A rotary table is read in minutes of arc on a dial that turns with its handwheel. This ring stands still beside the dial and divides the minutes further.

- The dial is 69 mm across and has 240 marks, one for each minute. They are 0.3 mm wide and run to the edge that faces the ring.
- The ring must read 10 seconds, whichever way the table is turned.
- It sits on a fixed round spigot, 45.96 mm across and 8 mm long. The dial starts 8.2 mm from the spigot's shoulder and must not rub.
- The operator turns the ring to set zero, then fixes it.
- With the table lying flat, the machine's bed is 48 mm from the ring's axis.
- Coolant and oily fingers must not spoil the scale.
- 1,500 rings a year.

Ten seconds is a sixth of a minute, so six vernier divisions must differ from whole dial divisions by one in all. They could span five dial divisions, but their marks would then lie only 0.75 mm apart. Here six span eleven: each step is 2.75 degrees, or 1.66 mm, and the 0.3 mm marks stay easy to tell apart. Thirteen marks, six to each side of zero, serve both directions. Every third one is 5 mm long, the others 3.5 mm.

The ring is 69 mm across, like the dial, so both scales meet at one level. It is 8 mm wide, which leaves 0.2 mm to the dial. The 46 mm bore slides round the spigot with 0.04 mm of play.

A radial hole for an M5 set screw fixes the zero. It lies a quarter turn from the scale, where it cuts no marks and the key goes in from the side. Opposite the scale it would cut no marks either. But with the table lying flat and the scale on top, the hole would then face the bed, and the 48 - 34.5 = 13.5 mm between them is too little for a 2.5 mm hex key, whose short leg is about 18 mm long.

The ring is turned from free-cutting steel and engraved 0.2 mm deep. Satin chrome protects the scale and keeps glare down.

CAD program (FreeCAD, mm):

```python
"""Vernier ring."""

import FreeCAD as App
import Part
from FreeCAD import Vector

EDGE = 0.5
TICK_W, TICK_DEEP = 0.3, 0.2
COLLAR_SPIGOT_D = 46
SET_SCREW = 5
DIAL_D = 69
VERNIER_L = 8
DIAL_TICKS = 240
VERNIER_STEPS = 6


def vernier_marks():
    step = (2 - 1 / VERNIER_STEPS) * 360 / DIAL_TICKS
    return [(k * step, -5 if k % 3 == 0 else -3.5) for k in range(-VERNIER_STEPS, VERNIER_STEPS + 1)]


def engrave(shape, d, z, marks):
    vee = Part.Face(Part.makePolygon([
        Vector(d / 2 - TICK_DEEP, 0, z),
        Vector(d / 2 + TICK_DEEP, -TICK_W, z),
        Vector(d / 2 + TICK_DEEP, TICK_W, z),
        Vector(d / 2 - TICK_DEEP, 0, z),
    ]))
    return shape.cut([
        vee.rotated(Vector(0, 0, 0), Vector(0, 0, 1), angle).extrude(Vector(0, 0, length))
        for angle, length in marks
    ])


def vernier_section():
    r_in, r_out = COLLAR_SPIGOT_D / 2, DIAL_D / 2
    return Part.Face(Part.makePolygon([
        Vector(r_in + EDGE, 0, 0),
        Vector(r_out - EDGE, 0, 0),
        Vector(r_out, 0, EDGE),
        Vector(r_out, 0, VERNIER_L),
        Vector(r_in, 0, VERNIER_L),
        Vector(r_in, 0, EDGE),
        Vector(r_in + EDGE, 0, 0),
    ]))


ring = vernier_section().revolve(Vector(0, 0, 0), Vector(0, 0, 1), 360)
# a quarter turn from the scale, so that the bed doesn't block the hex key
ring = ring.cut(Part.makeCylinder(SET_SCREW / 2, DIAL_D, Vector(0, 0, VERNIER_L / 2), Vector(0, -1, 0)))
ring = engrave(ring, DIAL_D, VERNIER_L, vernier_marks())

result = ring
Part.show(result)
```
